Design the small slide that turns a pull on a blind motor's cord into a switch signal. It works dry, indoors, in the motor's plastic head; 40,000 are needed a year.

Datum: the head's floor for heights, and the slide's front face at rest for lengths, counted backward.

- Stops in the head stand at 5.2 mm behind and 2.5 mm in front of the datum. The rear one is 4.5 mm high, the front one 2 mm. The track between them is 5.1 mm wide, with side walls 2 mm high.
- A circuit board lies 6.5 mm above the floor.
- The 1 mm cord leaves forward, 4 mm above the floor, and ends in a knot 2.8 mm across. It is laid in from the board's side.
- A return spring of 3.6 mm outside diameter surrounds the cord and presses on the front face with 5 to 12 N.
- The switch's plunger points at the slide from one side: 1.9 mm behind the datum, 5.7 mm up, its tip 2.6 mm from the centreline. It closes after 0.4 mm and bottoms at 1.4 mm.

The slide rubs on the head at every pull, so I mould it in acetal, which runs dry. The track gives a block 5.2 mm long and 4.8 mm wide; at 6.2 mm high it runs 0.3 mm clear of the board.

Against a front stop only 2 mm high it does not stay clear. The cord pulls 4 mm up and the stop holds no higher than 2 mm, so whatever the hand pulls beyond the spring's force tips the slide. Its rear edge then presses on the board with 2 / 5.2, about 0.4, of that surplus: 12 N for 30 N. I therefore ask the head's designer to raise the front stop to 5.8 mm on both sides of the spring, with a 4 mm gap between for the spring; it then meets the slide level with the cord. The raised parts must be only 0.6 mm thick, measured forward from the stop's face, and each be backed by the front 1.5 mm of the track's side wall, raised to the same height. The board drops in 2 mm back from its USB window, and its socket hangs to 3.2 mm above the floor: it would strike a stop raised at its full 1.6 mm thickness, but passes this one by 0.2 mm. At full pull the cam is still behind the raised stretch of wall. The slide needs no change for this: its front face overlaps each raised part by a little over 0.3 mm. In a head without them, a hard pull still loads the board.

A pocket open toward the board, 2.6 mm wide, takes the soft knot with a slight squeeze, and a 1.1 mm slot leads the cord out through the front wall. That wall is 1.3 mm thick: the knot pulls on its inside while the spring presses on its outside.

The switch must close without ever taking the hand's force, so it is worked from the side. A cam on the flank rises 1.1 mm over 1.9 mm, about 30 degrees. After the 0.2 mm gap it pushes the plunger in by 0.9 mm, well past the closing point and 0.5 mm short of the bottom. At full pull the plunger rests on the cam's flat top, so a little more or less travel changes nothing. The cam starts 3.4 mm up and so passes over the track's walls.

The part in FreeCAD (millimetres):

```python
"""Pull slider. Z = 0 is its foot, and the board lies toward -Z; X runs backward from its front face.
Stands on the head's floor, and stops on the head at both ends. The cord's knot lies in its pocket; a pull draws its cam past the detector switch."""

import math
import FreeCAD as App
import Part
from FreeCAD import Vector

DRAFT = 0.6
HEAD_FLOOR = 9
HEAD_BOARD_Z = 1.7
HEAD_BOARD_T = 0.8
HEAD_BOARD_TOP = HEAD_BOARD_Z + HEAD_BOARD_T
CORD_Z = 5
CORD_D = 1
SLIDER_LEN = 5.2
SLIDER_W = 4.8
CAM_START = 2.2
CAM_RUN = 1.9
CAM_RISE = 1.1
CAM_H = 2.8


def bar(x0, x1, width, z=0):
    """A rectangle from x0 to x1 at height z."""
    y = width / 2
    return Part.makePolygon([Vector(x0, -y, z), Vector(x1, -y, z), Vector(x1, y, z), Vector(x0, y, z), Vector(x0, -y, z)])


def drafted_bar(x0, x1, width, z, height):
    """A bar that narrows by DRAFT from z to z + height."""
    inset = abs(height) * math.tan(math.radians(DRAFT))
    return Part.makeLoft([bar(x0, x1, width, z), bar(x0 + inset, x1 - inset, width - 2 * inset, z + height)], True, True)


def slider_cam(z):
    flank = -SLIDER_W / 2
    points = [Vector(CAM_START - 0.35, flank + 0.2, z), Vector(CAM_START + CAM_RUN, flank - CAM_RISE, z),
              Vector(SLIDER_LEN - 0.1, flank - CAM_RISE, z), Vector(SLIDER_LEN - 0.1, flank + 0.2, z)]
    return Part.Face(Part.makePolygon(points + points[:1]))


height, cord = HEAD_FLOOR - HEAD_BOARD_TOP - 0.3, HEAD_FLOOR - CORD_Z
slider = drafted_bar(0, SLIDER_LEN, SLIDER_W, 0, -height)
slider = slider.fuse(slider_cam(-height).extrude(Vector(0, 0, CAM_H))).removeSplitter()
slider = slider.cut(drafted_bar(1.3, SLIDER_LEN - 1.2, 2.6, -height, height - 1.6))
slot = Part.Face(bar(-1, 2, CORD_D + 0.1, -height)).extrude(Vector(0, 0, height - cord + CORD_D / 2))
slider = slider.cut(slot).removeSplitter()

result = slider
Part.show(result)
```
